Design the left half of the yoke that carries a rover's camera. It pans with an upside-down 9 g servo and holds one end of the tilt axis. Origin: the pan axis, at the seat of the servo's ears; x forward, y left, z up.

- Servo: case from x −6.1 to 16.7 and 12.2 mm wide about y 0. Its ears run from x −10.85 to 21.45 and are 2.5 thick, below z 0. It must sit without play across its width.
- The right half mirrors the servo's seat. It has 1.7 mm pilots, 10 deep, at x −9.3 and 19.9, z 4.2.
- Tilt axis at x 28.5, z 21.5. The camera's cradle turns there with its side at y 15.3, and its 4 mm pin reaches y 19.
- A fixed base lies 13.5 mm below the seat.
- The 20 g camera group, at 5 g, loads the axis with 1 N.

One is built.

The two halves close round the servo like a clamp. This one stops 0.3 mm short of the middle plane, so the two tapping screws pull it onto the servo's flank and not onto the other half. A slot 2.9 mm high takes the ears and holds the height to within 0.4 mm.

From the block, a 3.2 mm plate rises forward to the tilt axis. Its inner face is at y 15.8, which leaves 0.5 mm beside the cradle. The bore is 4.5 mm for the 4 mm pin: loose, but a hobby servo sets the angle and the load is only 1 N. The eye keeps about 3.5 mm round the bore, whose inner edge is countersunk to lead the pin in.

The screw heads sink to y 7 in 4.6 mm wells. A pocket beside the servo and a window in the plate take out material.

I have it sintered in PA12 with the bore upright, which keeps the bore round.

The part in CadQuery (millimetres):

```python
"""Left yoke."""

import cadquery as cq

TAP_CLEAR = 2.6
LEAD_IN = 0.4
SERVO_L = 22.8
SERVO_W = 12.2
SERVO_END = 6.1
EAR_SPAN = 32.3
EAR_T = 2.5
SERVO_MID = SERVO_END - SERVO_L / 2
TILT_REACH = 28.5
TILT_RISE = 21.5
YOKE_HALF, YOKE_T, YOKE_REAR, YOKE_FRONT, YOKE_LOW, YOKE_HIGH, YOKE_EYE_R = 19, 3.2, -12.5, 23, -4.5, 8, 5.8
YOKE_SCREWS, YOKE_SEAT = [(-9.3, 4.2), (19.9, 4.2)], 7
PIVOT_D = 4
PLAY = 0.5
YOKE_GAP = 0.6


def block(x0, x1, y0, y1, z0, z1):
    return (
        cq.Workplane("XY")
        .box(abs(x1 - x0), abs(y1 - y0), abs(z1 - z0))
        .translate(((x0 + x1) / 2, (y0 + y1) / 2, (z0 + z1) / 2))
    )


def yoke_half(side):
    """The half on that side of y = 0, about the pan axis at the seat of the servo's ears; the two clamp the servo's flanks."""
    inner = YOKE_HALF - YOKE_T
    body = (
        block(YOKE_REAR, YOKE_FRONT, side * YOKE_GAP / 2, side * YOKE_HALF, YOKE_LOW, YOKE_HIGH)
        .faces("<Z")
        .edges(">Y" if side > 0 else "<Y")
        .chamfer(2)
    )

    middle = (0, side * (inner + YOKE_T / 2), 0)
    plate = (
        cq.Workplane("XZ", origin=middle)
        .polyline([
            (YOKE_REAR, YOKE_HIGH),
            (YOKE_FRONT, YOKE_HIGH),
            (TILT_REACH + 5, TILT_RISE - 2.9),
            (TILT_REACH, TILT_RISE + YOKE_EYE_R),
            (16, TILT_RISE + 5),
        ])
        .close()
        .extrude(YOKE_T / 2, both=True)
    )
    eye = (
        cq.Workplane("XZ", origin=middle)
        .center(TILT_REACH, TILT_RISE)
        .circle(YOKE_EYE_R)
        .extrude(YOKE_T / 2, both=True)
    )
    outline = (
        cq.Sketch()
        .polygon([(-1, 9.5), (19.5, 9.5), (23, 14.5), (12, 17), (-1, 9.5)])
        .vertices()
        .fillet(1)
    )
    window = cq.Workplane("XZ", origin=middle).placeSketch(outline).extrude(YOKE_T, both=True)

    return (
        body.union(plate.union(eye).cut(window))
        .cut(block(-SERVO_END - PLAY / 2, SERVO_L - SERVO_END + PLAY / 2, 0, side * SERVO_W / 2, YOKE_LOW, YOKE_HIGH))
        .cut(block(-SERVO_MID - (EAR_SPAN + PLAY) / 2, -SERVO_MID + (EAR_SPAN + PLAY) / 2, 0, side * SERVO_W / 2, -EAR_T - 0.4, 0))
        .cut(block(-5.5, 16, side * (SERVO_W / 2 + 2), side * inner, YOKE_LOW + 2.5, YOKE_HIGH))
    )


half = yoke_half(1)
yoke = (
    half.copyWorkplane(cq.Workplane("XZ", origin=(0, YOKE_HALF - YOKE_T, 0)))
    .pushPoints([(TILT_REACH, TILT_RISE)])
    .cskHole(PIVOT_D + PLAY, PIVOT_D + PLAY + 2 * LEAD_IN, 90)
    .cut(cq.Workplane("XZ").pushPoints(YOKE_SCREWS).circle(TAP_CLEAR / 2).extrude(-YOKE_HALF))
    .cut(cq.Workplane("XZ", origin=(0, YOKE_SEAT, 0)).pushPoints(YOKE_SCREWS).circle(4.6 / 2).extrude(-YOKE_HALF))
)

result = yoke
```
